A blue front lamp of a hoverboard needs a window that also holds its LED board. With x outboard from the hoverboard's middle, y forward and z up from the axle line, the housing's opening has corners at (130, -7.5), (197, -6), (202, -27.5) and (137, -27.5) in x and z; the second and fourth are rounded 15 mm, and the edge is 0.4 to 0.5 mm wider all round. The housing is 2.8 mm thick, curved, and 93 mm from the centre line at its widest. Inside, bosses for 2.9 mm screws stand at x = 122.5 and 209.5, y = 79, with their tops at z = -13. The LED board is 62 x 17 mm, centred at (166, -17), with its front face at y = 79. It meets knocks and spray, and 100,000 are needed a year.

Knocks and light together point to polycarbonate, tinted blue and injection moulded.

The front follows the housing's curve and fills the opening with 0.2 to 0.5 mm to spare all round, so nothing stands proud to be hit. Behind it a flange reaches past the opening and keeps the lens from being pulled out. The face is hollowed to 2 mm, which evens the wall and lets the light through. The flange stands 0.3 mm off the housing, and left dry it would let water creep past to the LED board. So it is bedded in a 1 mm bead of alkoxy-cure silicone, all round, when the lens is fitted. The bead is squeezed to fill the gap, and this kind gives off no acid that would eat the board's copper. The screws hold the lens while it cures.

Two ears, 2.2 mm thick at the root and 2 mm at the tip, lie on the housing's bosses. Their slots for the screws are 3.2 mm wide and open toward the inside, so a mould that opens front to back can form them without a slide. The inner ear is cut back where the housing narrows. Joined to the rim alone, the ears would be too weak for knocks: each meets it over only about 2 x 2 mm, 8 to 12 mm from its screw, so a push of some 20 to 45 N on the face would bring the joint to polycarbonate's yield, about 60 MPa. So each ear runs on into the hollow as a rib, 1.5 mm thick at the face and 1.3 mm at its free edge, from y = 81 out to the face, as far as x = 139 at the inner end and x = 190 at the outer. Rib and ear share 6.3 mm of depth, a section modulus of 1.4 x 6.3² / 6 = 9.3 mm³, which bears 560 N mm at 60 MPa. The outer ear ends 12.6 mm from its screw and so bears 44 N, and the two together some 90 N on the middle of the face, without counting the rim's help. The ribs stop 2 mm in front of the LED board, which leaves room for its LEDs. Two 3 mm posts, 56 mm apart, end at y = 79, and the LED board is glued to them. A small leaf is drawn in the face by a groove 1.1 to 1.2 mm wide and 0.4 mm deep.

CAD program (CadQuery, mm):

```python
"""Left lamp lens: left as seen from in front of the hoverboard."""

import math
import cadquery as cq

WALL = 2.8
HALF_WIDTH = 93
BELLY_DEPTH = 53
BELLY_FULLNESS = 2.35
LEAN = math.tan(math.radians(2.5))  # draft of the housing at its seam, z = 0
OVERRUN = 6  # the housing's sections run this far past the seam
LAMP_X, LAMP_Z = (130, 202), (-6.5, -27.5)
LAMP_EARS, LAMP_EAR_Y, LAMP_EAR_Z = (122.5, 209.5), 79, -13
LAMP_BOARD_Y = 79
LAMP_POST = 28
LEAF_X, LEAF_Z, LEAF_GROOVE = (141, 192), (-14, -21.5), (1, 0.4)  # a small leaf drawn in the lens: its line's width, before draft, and depth
LAMP_MID = (sum(LAMP_X) / 2, sum(LAMP_Z) / 2)


def along(points, run, s):
    k = min(max(sum(r <= s for r in run) - 1, 0), len(run) - 2)
    return points[k] + (points[k + 1] - points[k]) * ((s - run[k]) / (run[k + 1] - run[k]))


def turn(z):
    return abs(math.atan2(z.imag, z.real))


def arch(width, height, fullness, count=16):
    """Half a section from seam to crown as y + iz, with its points closer where it curves."""
    turns = [k * math.pi / 400 for k in range(200)]
    fine = [complex(width * math.cos(t) ** (2 / fullness), height * math.sin(t) ** (2 / fullness)) for t in turns]
    fine += [complex(fine[-1].real * (1 - k / 40), height) for k in range(1, 41)]
    steps = [b - a for a, b in zip(fine, fine[1:])]
    run = [0]
    for p, d, e in zip(fine, steps, [steps[0], *steps]):
        run.append(run[-1] + abs(d) + 20 * turn(d / e) + 45 * turn(1 + d / p))
    return [along(fine, run, run[-1] * k / count) for k in range(count + 1)]


def section(half):
    """The belly's whole row from its half: run on past the seam, and leaning in from there for draft."""
    half = [half[0] - OVERRUN * 1j, *half]
    side = [complex(p.real * (1 - LEAN * p.imag / (1 + (p.imag / 20) ** 2) / abs(p)), -p.imag) for p in half]
    return side + [complex(-p.real, p.imag) for p in side[-2::-1]]


def inset(row, depth):
    """The row moved into the wall by depth; its ends stand out a little so that cuts pass cleanly through."""
    last = len(row) - 1
    new = []
    for j, p in enumerate(row):
        d = row[min(j + 1, last)] - row[max(j - 1, 0)]
        q = p - 1j * d / abs(d) * depth
        new.append(complex(q.real, p.imag + depth / 4) if j in (0, last) else q)
    return new


def spline(row):
    """Points of a fair quintic curve along the row; its control points stand out by as much as the curve falls short of them."""
    n = len(row)
    control = [row[0], *[b - (a - b * 2 + c) / 4 for a, b, c in zip(row, row[1:], row[2:])], row[-1]]
    knots = [0] * 6 + list(range(3, n - 3)) + [n - 1] * 6

    def point(t):
        k = max(i for i in range(5, n) if knots[i] <= t)
        d = control[k - 5:k + 1]
        for r in range(1, 6):
            for j in range(5, r - 1, -1):
                low, high = knots[j + k - 5], knots[j + 1 + k - r]
                f = (t - low) / (high - low)
                d[j] = d[j - 1] * (1 - f) + d[j] * f
        return (d[5].real, d[5].imag)

    return [point(i / 4) for i in range(4 * (n - 1) + 1)]


def sideways(y):
    """A workplane that far out at the shell's right side, with z up and its normal outward."""
    return cq.Workplane("XZ", origin=(0, -y, 0))


def lamp_outline(grow):
    """A leaf: pointed at its upper inner and lower outer corners, round at the other two; it narrows outward."""
    (x0, x1), (z0, z1) = LAMP_X, LAMP_Z
    corners = [(x0, z0 - 1), (x0 + 7, z1), (x1, z1), (x1 - 5, z0 + 0.5)]
    leaf = cq.Face.makeFromWires(cq.Wire.makePolygon([cq.Vector(x, -70, z) for x, z in corners], close=True))
    leaf = leaf.fillet2D(15, sorted(leaf.Vertices(), key=lambda v: v.Center().x)[1:3])
    return sideways(70).add(leaf.outerWire()).toPending().offset2D(grow).extrude(24, taper=0.7)


def belly_bar(depth):
    """The belly's even section behind the lamp, that deep in the wall."""
    row = inset(section(arch(HALF_WIDTH, BELLY_DEPTH, BELLY_FULLNESS)), depth)
    return (
        cq.Workplane("YZ", origin=(LAMP_EARS[0] - 20, 0, 0))
        .spline(spline(row))
        .close()
        .extrude(LAMP_EARS[1] - LAMP_EARS[0] + 40)
    )


def lens_leaf():
    """The groove that repeats the lens's outline in its middle."""
    (x0, x1), (z0, z1), (width, depth) = LEAF_X, LEAF_Z, LEAF_GROOVE

    def leaf(grow, root, tip):
        return (
            sideways(root)
            .moveTo(x0, z0)
            .lineTo(x1 - 14, z0)
            .tangentArcPoint((x1, z1), relative=False)
            .lineTo(x0 + 14, z1)
            .tangentArcPoint((x0, z0), relative=False)
            .close()
            .offset2D(grow)
            .extrude(tip - root, taper=1)
        )

    return leaf(width + 0.3, 92, 78).cut(leaf(0.3, 78, 92)).cut(belly_bar(depth))


def make_right_lamp_lens():
    # flange behind the shell, 0.3 off it for a bead of silicone
    back = lamp_outline(2).intersect(belly_bar(WALL + 0.3))

    hollow = lamp_outline(-1.2).intersect(belly_bar(2)).union(belly_bar(WALL + 2.1))
    # ribs are left standing in it, which carry the ears on into the face and clear the board's LEDs
    for x, end in zip(LAMP_EARS, (138.2, 190.8)):
        rib = (
            sideways(91)
            .center((x + end) / 2, LAMP_EAR_Z + 1.1)
            .slot2D(abs(end - x) + 1.5, 1.5)
            .extrude(LAMP_BOARD_Y + 2 - 91, taper=0.5)
        )
        hollow = hollow.cut(rib)

    # slotted ears for two screws, and two posts for the board
    fittings = cq.Workplane()
    for x, way, reach in zip(LAMP_EARS, (1, -1), (9.3, 12.6)):
        ear = (
            sideways(87.3)
            .center(x + way * (reach - 3.6) / 2, LAMP_EAR_Z + 1.1)
            .rect(reach + 3.6, 2.2)
            .extrude(LAMP_EAR_Y - 3 - 87.3, taper=0.5)
        )
        slot = (
            cq.Workplane("XY", origin=(x, -(LAMP_EAR_Y + 70) / 2, LAMP_EAR_Z + 3))
            .slot2D(LAMP_EAR_Y - 70 + 3.2, 3.2, 90)
            .extrude(-4, taper=0.1)
        )
        fittings = fittings.add(ear.cut(slot))
    # the inner ear is cut back where the shell narrows
    ear_relief = cq.Workplane(origin=(LAMP_EARS[0] - 20, -95, LAMP_EAR_Z - 1)).box(24.5, 95 - 85.8, 4, centered=False)
    inner, outer = fittings.vals()
    inner = cq.Workplane(obj=inner).cut(ear_relief)
    length = 89 - LAMP_BOARD_Y
    posts = [
        cq.Solid.makeCone(
            1.5,
            1.5 + length * math.tan(math.radians(1)),
            length,
            cq.Vector(LAMP_MID[0] + side * LAMP_POST, -LAMP_BOARD_Y, LAMP_MID[1]),
            cq.Vector(0, -1, 0),
        )
        for side in (1, -1)
    ]

    lens = lamp_outline(0.3).intersect(belly_bar(0)).union(back).cut(hollow)
    lens = lens.union(inner).union(cq.Workplane(obj=outer))
    for post in posts:
        lens = lens.union(cq.Workplane(obj=post))
    return lens.cut(lens_leaf())


result = make_right_lamp_lens().mirror("XZ")
```
